Inside a bench shaker, spilled liquid can run down right beside the mains power supply. We need a guard over it, 600 a year.

Datum: the spindle's axis at the machine's steel floor, x right, y rear, mm. The supply fills x 39.5 to 136.5 and y ±49.5; it stands 8 mm off the floor and its top is at 38 mm. Its open terminals lie along the rear edge from x 45 to 83, 22 mm up, and their leads leave rearward. The supply gives 75 W and is air-cooled.

The floor has M4 threads at (70, −61.5) and (139, ±61.5). Stay clear of two 40 mm pillars at (105, ±74), down which the liquid comes, of a weight that turns about the datum axis at 35 mm radius, and of a 25 mm post at (168, 0). Liquid on the floor must reach the drains beyond the pillars.

A roof with two walls keeps drips off the terminals and leaves both ends open for air. It is a channel 110 mm long, 105 mm wide and 46 mm high, laser-cut and bent from 1.5 mm galvanised sheet, which needs no coating afterwards.

The width is nearly fixed. Inside it is 102 mm, 1.5 mm more than the supply on each side; outside, the walls pass the pillars by 1.5 mm. Lengthwise it runs from x 37 to 147, which clears the turning weight by 2 mm and overhangs the supply at both ends. The roof is 6.5 mm above the supply.

Three feet, 16 mm wide, turn outward to the threads and stand beside the pillars. There is no fourth, because the rear wall has an opening there, 52 mm long and 33 mm high, for the leads. Between the feet the walls stop 6 mm above the floor, so liquid runs out under them. A large spill is to be tested.

CAD program (FreeCAD, mm):

```python
"""Supply cover. The origin is on the floor under its middle, 92 mm to the right of the spindle's axis."""

import math

import FreeCAD as App
import Part
from FreeCAD import Vector

CLEAR = {3: 3.4, 4: 4.5, 5: 5.5, 6: 6.6, 10: 11}  # clearance holes by thread
SHEET, SHEET_R = 1.5, 1.5
COVER = (110, 105, 46)
COVER_HEM = 6
COVER_WINDOW = (52, 33)
COVER_FOOT, COVER_SCREWS = (16, 68), [(-22, -61.5), (47, -61.5), (47, 61.5)]  # width and reach


def rounded_face(corners):
    """Face with square corners, each given as its point and its radius."""
    points = []
    for i, (p, r) in enumerate(corners):
        before = (corners[i - 1][0] - p).normalize() * r
        after = (corners[(i + 1) % len(corners)][0] - p).normalize() * r
        middle = (before + after) * (1 - math.sqrt(0.5))
        points.append((p + before, p + middle, p + after, r))
    edges = []
    for i, (start, middle, end, r) in enumerate(points):
        if r > 0:
            edges.append(Part.Arc(start, middle, end).toShape())
        edges.append(Part.LineSegment(end, points[(i + 1) % len(points)][0]).toShape())
    return Part.Face(Part.Wire(edges))


def cover_cuts():
    """What is cut from the cover's walls and flanges, seen from above: all but its legs."""
    cuts = Part.makeBox(COVER[0], 2 * COVER_FOOT[1], COVER_HEM, Vector(-COVER[0] / 2, -COVER_FOOT[1], 0))
    legs = [
        Part.makeBox(COVER_FOOT[0], COVER[1] / 2, COVER_HEM, Vector(x - COVER_FOOT[0] / 2, y - COVER[1] / 4, 0))
        for x, y in COVER_SCREWS
    ]
    return cuts.cut(legs)


length, width, height = COVER
reach = COVER_FOOT[1]
y, z = width / 2, height
inner_y, inner_z = y - SHEET, z - SHEET
outer_r = SHEET_R + SHEET
outline = [
    (-reach, 0, 0),
    (-inner_y, 0, outer_r),
    (-inner_y, inner_z, SHEET_R),
    (inner_y, inner_z, SHEET_R),
    (inner_y, 0, outer_r),
    (reach, 0, 0),
    (reach, SHEET, 0),
    (y, SHEET, SHEET_R),
    (y, z, outer_r),
    (-y, z, outer_r),
    (-y, SHEET, SHEET_R),
    (-reach, SHEET, 0),
]
profile = rounded_face([(Vector(-length / 2, py, pz), r) for py, pz, r in outline])
cover = profile.extrude(Vector(length, 0, 0))
cover = cover.cut(cover_cuts())
cover = cover.cut(Part.makeBox(COVER_WINDOW[0], width, COVER_WINDOW[1], Vector(-length / 2, 0, 0)))
for sx, sy in COVER_SCREWS:
    cover = cover.cut(Part.makeCylinder(CLEAR[4] / 2, height, Vector(sx, sy, -height / 2)))

result = cover.removeSplitter()
Part.show(result)
```
